Over a belt that carries packs stands a height gauge: a crossbar on two upright round posts. Design the clamp that holds a post, both to the conveyor's side and to the crossbar.
- Post: 20 mm diameter, its axis 26 mm out from the mounting face and parallel to it.
- Mounting face: two M6 threads, 34 mm apart across the post, one on each side of it.
- The post must slide for setting, then lock.
- A pack that is too tall pushes the bar with 50 N, 480 mm above the lower clamps.
- One design for all four places, 120 a year, in a dry hall. It is in plain sight.

I saw this from aluminium 6061 bar and drill it: a block 45 x 50 x 60, anodised. Nothing in it needs a milled shape.

The 60 is the grip along the post. The bore is 20.5, so the post slides freely; that half millimetre over 60 lets it lean by 4 mm at 480 until it is locked. A tapped M6 hole from the outer face, 16 above the middle, takes a set screw that presses the post against the far side of the bore. The wall there is 8.75 thick, enough for the thread of an 8 mm set screw.

Two 6.6 holes run right through the 45, one on each side of the post, for long M6 screws. They leave 3.4 mm of metal to the bore. That is thin, but the screws only squeeze the block along their length.

The part in build123d (millimetres):

```python
"""Gauge block."""

from build123d import *

def both(half, middle=0):
    return (middle - half, middle + half)


X, Y, Z = Vector(1, 0, 0), Vector(0, 1, 0), Vector(0, 0, 1)
CLEAR = {4: 4.5, 5: 5.5, 6: 6.6, 8: 9, 10: 11}  # clearance hole for each screw; all are set with medium thread lock
GAUGE_OUT = 26


def at(point, way=Z, side=None):
    """The place at point whose z runs along way and whose x runs along side."""
    way = Vector(way)
    return Plane(Vector(point), x_dir=side or (Y if abs(way.X) > 0.9 else X), z_dir=way).location


def each(points, way=Z, side=None):
    return [at(point, way, side) for point in points]


def grid(xs, ys, zs):
    listed = lambda v: v if isinstance(v, (list, tuple, range)) else [v]
    return [(x, y, z) for x in listed(xs) for y in listed(ys) for z in listed(zs)]


CUT = Mode.SUBTRACT
BASE = (Align.CENTER, Align.CENTER, Align.MIN)


def block(xs, ys, zs, mode=Mode.ADD):
    with Locations((min(xs), min(ys), min(zs))):
        Box(*(max(v) - min(v) for v in (xs, ys, zs)), align=Align.MIN, mode=mode)


def pegs(d, points, way, length, mode=Mode.ADD):
    with Locations(*each(points, way)):
        Cylinder(d / 2, length, align=BASE, mode=mode)


def holes(d, points, way, depth):
    pegs(d, points, way, depth, CUT)


with BuildPart() as clamp:
    block((0, 45), both(25), both(30))
    holes(20.5, [(GAUGE_OUT, 0, -30)], Z, 60)
    holes(CLEAR[6], grid(0, both(17), 0), X, 45)
    holes(6, [(GAUGE_OUT, 0, 16)], X, 19)

result = clamp.part
```
